This cartridge carries a pipette's volume screw, counter and lock inside the handle. Heights are from its lower end, which stands on a ledge; it drops in from above, and two 2.2 mm tapping screws come up from below, 11.7 mm from the axis and 30° either side of the ejector rod. The handle's inside is elliptical towards that rod and round on the other side. It reaches 20.3 mm from the axis towards the rod and 9.8 mm elsewhere at the lower end, 22.3 and 10.5 mm at 72 mm. Opposite the rod its wall has an opening for a latch, 6.6 mm wide and up to 3 mm.

- A spring stop, 14 mm across with a 16.6 mm flange, bears up against the lower end with 9.4 N. A 13 mm disc moves above it, up to 19 mm.
- A knurled brass nut, 9.8 mm across, occupies 21 to 27 mm. An error of 0.05 mm between nut and lower end is 0.1 µL.
- Three 15 mm counter wheels fill 36 to 55.5 mm and enter from the side. Two pinions link them, on a 2 mm pin 9.8 mm off the axis towards the ejector rod; it is pressed in from above and stands from 34 to 58 mm.
- A 25° clamp ring, 12.1 mm across at 61.5 mm, is pressed down by a 14 x 1.5 mm lock screw. An O-ring on that screw rubs in a 14.2 mm bore at 70.5 mm.
- A 3 mm ejector rod slides 16.5 mm off the axis; its button stops at 58 mm with 45 N, and its foot comes up against a stop at 5 mm.

Water and ethanol vapour get in. Yearly need: 8,000.

The height of the nut above the lower end sets the dose, so that distance must not drift. The sleeve is injection moulded in PBT-GF30, which is stiff and takes up little water. A nylon that swelled 0.3% would move the nut 21 x 0.003 = 0.06 mm, more than 0.1 µL.

The brass nut is moulded in. Plastic fills its waist, which holds it both ways without a separate fastening. The wall round the lower chamber is about 1.9 to 2.3 mm, except where the channel for the pinion pin's core runs up it: there it is 0.9 mm at the lower end and 1.4 mm at the top.

At the counter the tube gives way to two posts, 15.6 mm apart, so the wheels can slide in from the side with about 0.3 mm to spare at each post. The clamp's cone and the lock screw's thread share one collar above them. The wedging force therefore closes within that collar and doesn't stretch the posts.

Two ears, about 50 mm apart, keep the ejector rod straight; the upper one also stops its button. A latch arm 1.3 mm thick holds the cartridge in the handle until the two screws are in.

The model, in FreeCAD:

```python
"""Sleeve."""

import FreeCAD as App
import Part
from FreeCAD import Vector
import math

DRAFT = 0.6
SCREW_D = 2.2
PILOT = 1.9
BLOW_OUT = 3
BODY_IN = ((0, 9.7, 20.1), (100, 10.65, 22.9))
NOTCH_Z1 = 10
FLOOR = 2.5
STOP_FLANGE_H = 1.5
STOP_D = 14
SEAT = FLOOR + BLOW_OUT + STOP_FLANGE_H
ANCHOR_R = 11.7
ANCHOR_ANGLE = 150
SLEEVE_D = 19
SLEEVE_WAIST_D = 15
SLEEVE_NECK_D = 17.4
SLEEVE_L = 72
SLEEVE_BORE = 9
CHAMBER_H, BAY_Z, BAY_W, POST_W, EAR_T, LOW_EAR_Z, HIGH_EAR_Z = 21, 36, 15.6, 8.6, 2.5, 5, 58
LATCH_W, LATCH_L, LATCH_T, BARB, LATCH_PLAY = 6, 16, 1.3, 0.6, 0.2
BUSH_D, BUSH_L, BUSH_WAIST_D, BUSH_WAIST_L = 9.8, 6, 8.4, 2  # volume nut
MODULE = 0.7
WHEEL_TEETH = 20
PINION_TEETH = 8
WHEEL_PITCH = 6.5
PIN_D = 2
PIN_SEAT = 1.98
PIN_TIP_D = 1.5
PINION_X = -MODULE * (WHEEL_TEETH + PINION_TEETH) / 2
BAY_H = 3 * WHEEL_PITCH + 0.1
LOCK_Z = 61.5
LOCK_D = 14
CLAMP_D = 12.1
CLAMP_H = 2.1
CLAMP_ANGLE = 25
DRAG_BORE = 14.2
DRAG_BORE_L = 3
EJECTOR_X = -16.5
EJECTOR_D = 3
Z = Vector(0, 0, 1)


def polar(r, angle):
    return Vector(r * math.cos(math.radians(angle)), r * math.sin(math.radians(angle)), 0)


ANCHORS = [polar(ANCHOR_R, s * ANCHOR_ANGLE) for s in (1, -1)]


def polygon(points):
    return Part.makePolygon(points + points[:1])


def spun(*points):
    """Revolves an outline of (radius, z) about Z, with the seam at -X."""
    outline = polygon([Vector(-x, 0, z) for x, z in points])
    return Part.Face(outline).revolve(Vector(0, 0, 0), Z, 360)


def egg(z, half, reach):
    """The section of the handle's inside: round towards +X, elliptical towards the ejector rod at -X."""
    hook = Part.Arc(Vector(0, -half, z), Vector(half, 0, z), Vector(0, half, z)).toShape()
    ejector = Part.Ellipse(Vector(0, 0, z), reach, half).toShape(math.pi / 2, 3 * math.pi / 2)
    return Part.Wire([hook, ejector])


def egg_loft(rows, inset):
    return Part.makeLoft([egg(z, half - inset, reach - inset) for z, half, reach in rows], True, True)


def slot(z, radius):
    """Section of an anchor's boss, lying along X."""
    x0, x1 = ANCHOR_R - 1.6, ANCHOR_R
    a, b = Vector(x0, -radius, z), Vector(x1, -radius, z)
    c, d = Vector(x1, radius, z), Vector(x0, radius, z)
    return Part.Wire([
        Part.LineSegment(a, b).toShape(),
        Part.Arc(b, Vector(x1 + radius, 0, z), c).toShape(),
        Part.LineSegment(c, d).toShape(),
        Part.Arc(d, Vector(x0 - radius, 0, z), a).toShape(),
    ])


def pin_channel():
    """Room for the core of the pinion pin's lower seat."""
    height = BAY_Z - EAR_T - 0.5
    sections = []
    for z in (0, height):
        h = PIN_D / 2 + 0.4 - z * math.tan(math.radians(DRAFT))
        sections.append(polygon([Vector(PINION_X + x * h, y * h, z) for x, y in ((-1, -1), (1, -1), (1, 1), (-1, 1))]))
    return Part.makeLoft(sections, True, True)


BUSH = [(BUSH_D / 2, 0), *[(d / 2, (BUSH_L + s * BUSH_WAIST_L) / 2) for d, s in ((BUSH_D, -1), (BUSH_WAIST_D, -1), (BUSH_WAIST_D, 1), (BUSH_D, 1))], (BUSH_D / 2, BUSH_L)]

r, waist, ear, top = SLEEVE_D / 2, SLEEVE_WAIST_D / 2, -EJECTOR_X + 6, BAY_Z + BAY_H
chamber, bore, pin_ear, drag = STOP_D / 2 + 0.2, SLEEVE_BORE / 2, -PINION_X + 2.8, DRAG_BORE / 2
cone = [(CLAMP_D / 2 + h * math.tan(math.radians(CLAMP_ANGLE)), LOCK_Z + h) for h in (0.5, -CLAMP_H - 0.8)]

lower = spun((chamber + 0.3, 0), (r - 0.1, 0), (r, LOW_EAR_Z),
             (r, CHAMBER_H + 1), (waist, CHAMBER_H + 3), (waist, BAY_Z - EAR_T - 1), (pin_ear, BAY_Z - EAR_T - 0.5), (pin_ear, BAY_Z - 0.25),
             (bore, BAY_Z), (bore - 0.1, CHAMBER_H + BUSH_L), *[(x, CHAMBER_H + z) for x, z in BUSH[::-1]], (chamber, CHAMBER_H))
# low ear, turned to put its seam in the latch's gap
low_ear = spun((r - 1, LOW_EAR_Z), (ear, LOW_EAR_Z), (ear, LOW_EAR_Z + EAR_T - 0.4), (r, LOW_EAR_Z + EAR_T),
               (r - 1, LOW_EAR_Z + EAR_T)).rotated(Vector(0, 0, 0), Z, 180)
upper = spun((bore, top), (ear, top + 0.55), (ear, HIGH_EAR_Z), (SLEEVE_NECK_D / 2, HIGH_EAR_Z), (SLEEVE_NECK_D / 2 - 0.15, SLEEVE_L),
             (drag + 0.25, SLEEVE_L), (drag, SLEEVE_L - 0.6), (drag, SLEEVE_L - DRAG_BORE_L), (LOCK_D / 2, SLEEVE_L - DRAG_BORE_L),
             (LOCK_D / 2, cone[0][1]), *cone, (bore, cone[1][1]))

# bosses for the anchor screws
boss_h = LOW_EAR_Z + 0.5
boss = Part.makeLoft([slot(0, SCREW_D), slot(boss_h, SCREW_D + boss_h * math.tan(math.radians(DRAFT)))], True, True)
bosses = [boss.rotated(Vector(0, 0, 0), Z, s * ANCHOR_ANGLE) for s in (1, -1)]

# posts either side of the counter
posts = []
for s in (1, -1):
    outline = [(0, s * BAY_W / 2), (POST_W / 2, s * (BAY_W / 2 + 0.1)), (POST_W / 2, s * 11), (-POST_W / 2, s * 11),
               (-POST_W / 2, s * (BAY_W / 2 + 0.1))]
    face = Part.Face(polygon([Vector(x, y, BAY_Z - 1) for x, y in outline]))
    posts.append(face.extrude(Vector(0, 0, BAY_H + 2)))

body = lower.fuse([low_ear, upper] + bosses + posts)
body = body.common(egg_loft([(z - SEAT, half, reach) for z, half, reach in BODY_IN], 0.15))

# latch arm and barb
gap_w = LATCH_W + 2.4
body = body.cut(Part.makeBox(6, gap_w, LATCH_L, Vector(5, -gap_w / 2, 0)))
catch, reach = NOTCH_Z1 - SEAT - LATCH_PLAY, BODY_IN[0][1] + 0.1 + BARB
latch = spun((r - LATCH_T, 0.2), (r, 0.2), (reach, catch - 0.7), (reach, catch), (r, catch), (r, LATCH_L + 1), (r - LATCH_T - 0.2, LATCH_L + 1))
latch = latch.common(Part.makeBox(SLEEVE_D, LATCH_W, 2 * LATCH_L, Vector(0, -LATCH_W / 2, 0)))

# rib behind the pin's channel
rib = Part.makeBox(2, PIN_D, BAY_Z - CHAMBER_H - 2, Vector(0.8 + PINION_X, -PIN_D / 2, CHAMBER_H + 1))
body = body.fuse([latch, rib])

holes = [Part.makeCone(PILOT / 2 + 0.04, PILOT / 2 - 0.04, LOW_EAR_Z + EAR_T, p) for p in ANCHORS]
holes.append(Part.makeCylinder(EJECTOR_D / 2 + 0.12, SLEEVE_L, Vector(EJECTOR_X, 0, 0)))
holes.append(Part.makeCylinder(PIN_SEAT / 2, SLEEVE_L, Vector(PINION_X, 0, BAY_Z)))
holes.append(Part.makeCylinder(PIN_TIP_D / 2 + 0.04, EAR_T + 2, Vector(PINION_X, 0, BAY_Z - EAR_T - 2)))
holes.append(pin_channel())
for hole in holes:
    body = body.cut(hole)

result = body.removeSplitter()
Part.show(result)
```
